A hydraulic jack has a swinging carrying handle, hung on two studs at opposite sides of its oil shell. 4,000 studs are needed a year. Distances count outward from the shell's outer face.

- Shell: painted mild steel, 1.9 mm thick and 125.8 mm across, with a 6 mm hole for each stud. The joint must be permanent and oil-tight. The shell is open at its foot when the studs go in, and there is 16 mm of room inside.
- Handle: 6 mm rod bent to an eye 8.5 mm inside. It must swing freely and not slip off. The eye is already in place when the stud is fitted.
- Load: the jack weighs at most 20 kg; allow 300 N a stud for a jerk.
- The stud may stand out by up to 12 mm.

The eye has to be trapped, and a weld outside would get in its way. So the stud goes through the eye from outside and is welded round its end inside the shell.

It is one turned piece of S235, which welds well to the shell. The pilot, 5.8 mm across and 5 mm long, passes the 1.9 mm wall and leaves 3.1 mm inside for the weld. A shoulder stops it against the shell.

The journal is 8 mm across and 6.5 mm long. The 6 mm rod has 0.5 mm of side play on it, and the eye 0.5 mm in diameter. A head 12 mm across and 2 mm thick is wider than the eye and keeps it on. The stud stands out 8.5 mm.

The pilot is loose in its hole and held by the weld at the wall's inner face, 5.15 mm from the middle of the journal. With 300 N there, and no help counted from the shoulder, the pilot sees 1,545 N·mm on 19 mm³, about 81 MPa. S235 yields at 235 MPa.

The part in FreeCAD (millimetres):

```python
"""Bail stud."""

import FreeCAD as App
import Part
from FreeCAD import Vector

STUD_D = 8
STUD_LENGTH = 6.5
STUD_HEAD_D = 12
STUD_HEAD_H = 2
PILOT_D = 5.8
PILOT_LENGTH = 5

pilot = Part.makeCylinder(PILOT_D / 2, PILOT_LENGTH, Vector(0, 0, -PILOT_LENGTH))
shank = Part.makeCylinder(STUD_D / 2, STUD_LENGTH)
head = Part.makeCylinder(STUD_HEAD_D / 2, STUD_HEAD_H, Vector(0, 0, STUD_LENGTH))

result = pilot.multiFuse([shank, head]).removeSplitter()
Part.show(result)
```
